Under the chin of a small drone hangs a tilting camera of about 10 g, held by a bracket in two halves; this is the right half. All sizes run from the camera's tilt axis and the aircraft's centre plane, where the halves meet. The camera's side has a 7.3 mm bore on the axis, open from 11.1 mm out, and the camera is at most 15.2 mm wide to each side; it swings 90° and sweeps 15.3 mm behind the axis. The chin is flat, 13.7 mm above the axis, with holes on the centre plane 20.2 and 31.8 mm behind it, for 1.7 mm screws with 3.2 mm heads driven from below, and a cable slot between, 23.4 to 27.4 mm behind and 11.5 mm to each side. The left half's closing screw, 1.7 mm thick, arrives 26.8 mm behind and 1.6 above. The tilt drive acts on the left half only. Make 100,000 a year.

The load is about 10 g, so a 1 mm ABS shell will do, and the work lies in making it mouldable. Every hollow opens toward the centre plane, but for one hole that opens straight outward, so the mould simply pulls apart along the tilt axis. Places far thicker than 1 mm would sink and cool slowly. So the arm ends 17.4 mm behind the axis, with an end wall of 1.5 mm that stands on the box's front wall; carried on to 19.2 mm, it would meet the box in a solid bar of 3.3 by 4.4 mm. Its hollow goes down to 1 mm from its lower face, where a shallower one would leave a 2.5 mm floor. The box's lower rear edge is plain, as a bead there would be a solid 3.2 mm rod that carries nothing; the left half's designer is asked to leave its bead off too, so that the edges match. The closing screw's boss would be a solid 3.8 mm rod beyond its 8 mm deep pilot, so a hole enters it from the box's outer face, 1.8 mm across and 7.4 mm deep, which leaves 1 mm round it and 1 mm before the pilot.

A hollow trunnion, 7 mm across at its end, reaches in to 11.6 mm from the centre plane and runs in the camera's bore. It stands in a round cheek that begins 15.5 mm out, 0.3 mm clear of the camera, and steps outward to 23.8 mm. A short arm leads back from the cheek to a box under the chin, 16 to 35 mm behind the axis, just outside the camera's sweep.

The cables pass through the box: in by a mouth in its front wall, out by the slot at the top, with room for a loop between. The holes for the two chin screws are half-round notches in the rim, completed by the left half. A boss 3.8 mm across at its root, with a 1.4 mm pilot, takes the closing screw.

CAD program (CadQuery, mm):

```python
"""Right bracket. The origin lies on the tilt axis in the centre plane; x runs rearward, y up and z across.

The half is drawn toward +z and mirrored at the end, so the finished part lies at negative z.
"""

import math
import cadquery as cq

THIN = 1.0  # wall of the bracket
DRAFT = 1.0
RIB_DRAFT = 0.6
SHELL_SCREW_L = 6
SHELL_PILOT = 1.4
SHELL_CLEAR = 2.0
SHELL_HEAD = 3.2
SHELL_BOSS = 3.7
LUG_BOTTOM = 46.2
TILT_Z = 32.5
TRUNNION_D, TRUNNION_END = 7, 11.6
CHEEK_INSIDE, CHEEK_STEPS = 15.5, [(8.4, 20.4), (7.2, 22.3), (5.7, 23.8)]  # radius, and how far out
YOKE_OUT, YOKE_LOW, YOKE_HIGH, YOKE_POST = 19.8, -5.6, 3, (12.5, 17.4, 11)  # the arm's end wall stands on the box's front wall
BOX_FRONT, BOX_BACK, BOX_OUT, BOX_TOP = 16, 35, 16.4, LUG_BOTTOM - TILT_Z
BOX_TIE = (26.8, 1.6)  # the screw that closes the bracket, sunk in its left side
BOX_SCREWS, BOX_SLOT, BOX_MOUTH = (20.2, 31.8), (23.4, 27.4, 11.5), (5.5, 10)


def slope(degrees):
    return math.tan(math.radians(degrees))


def rectangle(x0, x1, y0, y1):
    return [(x0, y0), (x1, y0), (x1, y1), (x0, y1)]


def outline(corners, z=0.0, inset=0.0):
    """A closed wire at height z through counterclockwise corners (x, y, radius), moved inward by inset."""
    points, bends = [cq.Vector(c[0], c[1], z) for c in corners], []
    for k, corner in enumerate(corners):
        come = (points[k] - points[k - 1]).normalized()
        go = (points[(k + 1) % len(points)] - points[k]).normalized()
        turn = math.atan2(come.cross(go).z, come.dot(go))
        tip = points[k] + cq.Vector(0, 0, 1).cross(come + go) * (inset / (1 + come.dot(go)))
        radius = max(corner[2] - math.copysign(1, turn) * inset, 0.15) if corner[2:] else 0
        run = radius * math.tan(abs(turn) / 2)
        middle = tip + (go - come).normalized() * (radius / math.cos(turn / 2) - radius)
        bends.append((tip - come * run, middle, tip + go * run))
    edges = []
    for bend, following in zip(bends, bends[1:] + bends[:1]):
        if (bend[0] - bend[2]).Length > 1e-6:
            edges.append(cq.Edge.makeThreePointArc(*bend))
        edges.append(cq.Edge.makeLine(bend[2], following[0]))
    return cq.Wire.assembleEdges(edges)


def drafted(corners, z0, z1, draft=DRAFT, inset=0.0):
    """A prism that has this outline at z0 and narrows by its draft toward z1."""
    wires = [outline(corners, z0, inset), outline(corners, z1, inset + abs(z1 - z0) * slope(draft))]
    return cq.Workplane(obj=cq.Solid.makeLoft(wires, True))


def post(d, z0, z1, draft=RIB_DRAFT):
    """A round boss or core pin of diameter d at z0 that narrows by its draft toward z1."""
    high = abs(z1 - z0)
    cone = cq.Solid.makeCone(d / 2, d / 2 - high * slope(draft), high, cq.Vector(0, 0, z0), cq.Vector(0, 0, z1 - z0))
    return cq.Workplane(obj=cone)


def cheek(wall=0.0):
    """The stepped round cheek, or the room inside it."""
    body, z = None, CHEEK_INSIDE
    for radius, out in CHEEK_STEPS:
        step = post(2 * (radius - wall), z, out - wall, 1.5)
        if not wall:
            step = step.faces(">Z").edges().fillet(0.5)
        body = body.union(step) if body else step
        z = out - wall
    return body


def yoke_plan():
    front, back, top = YOKE_POST
    return [(5, YOKE_LOW), (back, YOKE_LOW, 0.8), (back, top, 0.8), (front + 2, top, 1), (front, YOKE_HIGH, 1), (5, YOKE_HIGH)]


def bracket_box(wall=0.0):
    """The box under the chin. Its front wall leans the other way, as the arm stands over it."""
    lean = (BOX_OUT - wall) * slope(RIB_DRAFT)
    low = rectangle(BOX_FRONT + (1.2 * wall if wall else 0.2), BOX_BACK - wall, YOKE_LOW - 0.3 + wall, BOX_TOP - wall)
    high = rectangle(BOX_FRONT + (1.2 * wall + lean if wall else 0), BOX_BACK - wall - lean, YOKE_LOW - 0.3 + wall + lean, BOX_TOP - wall - lean)
    return cq.Workplane(obj=cq.Solid.makeLoft([outline(low, 0), outline(high, BOX_OUT - wall)], True))


def bracket_hollows(wall):
    """The rooms in a half of the bracket, and the notches in its walls for screws, driver and cables."""
    arm = (
        drafted(yoke_plan(), CHEEK_INSIDE, YOKE_OUT - wall, inset=wall)
        .intersect(drafted(rectangle(0, BOX_FRONT - 0.1, YOKE_LOW, 20), CHEEK_INSIDE, YOKE_OUT))
        .cut(post(2 * CHEEK_STEPS[0][0], CHEEK_INSIDE, YOKE_OUT, -RIB_DRAFT))
    )
    notches = [
        drafted(rectangle(BOX_SLOT[0], BOX_SLOT[1], BOX_TOP - 2, BOX_TOP + 2), 0, BOX_SLOT[2]),
        drafted(rectangle(BOX_FRONT - 2, BOX_FRONT + 2, *BOX_MOUTH), 0, BOX_SLOT[2]),
    ]
    for x in BOX_SCREWS:
        for y, d in ((BOX_TOP, SHELL_CLEAR), (YOKE_LOW + 0.5, SHELL_HEAD + 0.6)):
            notches.append(cq.Workplane("XZ", origin=(x, y, 0)).circle(d / 2).extrude(2, both=True))
    return [cheek(wall), arm, bracket_box(wall), *notches]


cap = CHEEK_STEPS[-1][1] - THIN
tie = (*BOX_TIE, 0)

half = cheek().union(drafted(yoke_plan(), CHEEK_INSIDE, YOKE_OUT)).union(bracket_box())
for hollow in bracket_hollows(THIN):
    half = half.cut(hollow)

half = (
    half.union(post(TRUNNION_D + 0.2, cap, TRUNNION_END))
    .cut(post(TRUNNION_D - 2.2, TRUNNION_END, cap))
    .union(post(SHELL_BOSS + 0.1, BOX_OUT - THIN, 0).translate(tie))
    .cut(post(SHELL_PILOT, 0, SHELL_SCREW_L + 2).translate(tie))
    # from outside, so that the boss has no solid end
    .cut(post(SHELL_BOSS + 0.1 - 2 * THIN, BOX_OUT, SHELL_SCREW_L + 2 + THIN).translate(tie))
)

result = half.mirror("XY")
```
